A microscope's stage rides on a vertical carriage, which a steel pinion raises and lowers. This part gives the carriage its teeth. Heights are from the pinion's axis, with the carriage in its reference position.

- Pinion: 18 teeth, module 0.5, 20 degrees, 8 mm wide.
- Carriage seat: flat, 10 mm wide, 8 mm from the pinion's axis, from height -38 to +30 mm. It has M2.5 threads, 7 mm deep, at -16 and +20 mm.
- Travel: 11 mm down and 4.1 mm up from the reference position.
- The pinion lies in a fixed sleeve. The teeth reach it through a window 11 mm wide, whose floor is 3.4 mm from the axis.
- Worst load: 1 N m on the focus knob against a stop, or 222 N at the 4.5 mm pitch radius.
- Greased; 5 to 40 °C.
- 4,000 a year.

With 15.1 mm of travel, only the middle of the bar needs teeth. The pinion engages about 3 mm to either side of its axis, so it uses heights from -7.1 to +14 mm. The teeth run from -10 to +16.3 mm. The plain ends take countersunk M2.5 screws, whose heads lie flush and clear of the teeth.

The bar is 44 x 8 x 4 mm. Its 4 mm depth puts the pitch line 4.5 mm from the pinion's axis and the tips 0.6 mm clear of the window's floor. The 8 mm width matches the pinion and leaves 1.5 mm on each side in the window.

C360 brass cuts cleanly and runs well against a steel pinion in grease. Flat bar is sawn and drilled, and the teeth are cut straight across.

If one tooth takes the full 222 N at its tip, the root sees 222 x 1.125 / (8 x 1.2² / 6) = 130 MPa, less than half the yield of half-hard brass.

The part in FreeCAD (millimetres):

```python
"""Focus rack. z is the height from the pinion's axis; x = 0 is the pitch line, and the pinion's axis is at x = 4.5."""

import math

import FreeCAD as App
import Part
from FreeCAD import Vector

FRONT = Vector(-1, 0, 0)


def slope(angle):
    return math.tan(math.radians(angle))


def sunk(at, along, size, depth):
    """Clearance hole for an ISO 10642 screw."""
    d = round(size * 1.12, 1)
    countersink = round(2.24 * size, 2)
    head = Part.makeCone(countersink / 2, d / 2, (countersink - d) / 2, at, along)
    return head.fuse(Part.makeCylinder(d / 2, depth, at, along))


RACK_M = 0.5
RACK_PITCH = math.pi * RACK_M
FOCUS_RACK = dict(depth=4, width=8, ends=(-20, 24), gaps=(-6, 10), holes=[sunk(Vector(RACK_M, 0, z), FRONT, 2.5, 5) for z in (-16, 20)])


def rack(depth, width, ends, gaps, holes):
    def half(x):
        return RACK_PITCH / 4 + 0.02 + x * slope(20)

    root = -1.25 * RACK_M
    teeth = []
    for k in range(gaps[0], gaps[1] + 1):
        for side, x in ((-1, RACK_M), (-1, root), (1, root), (1, RACK_M)):
            teeth.append((x, k * RACK_PITCH + side * half(x)))

    # outline in (x, z)
    points = [(RACK_M - depth, ends[0]), (RACK_M, ends[0]), *teeth, (RACK_M, ends[1]), (RACK_M - depth, ends[1])]
    corners = [Vector(x, -width / 2, z) for x, z in points]
    profile = Part.Face(Part.makePolygon(corners + corners[:1]))
    bar = profile.extrude(Vector(0, width, 0))
    for hole in holes:
        bar = bar.cut(hole)
    return bar


result = rack(**FOCUS_RACK)
Part.show(result)
```
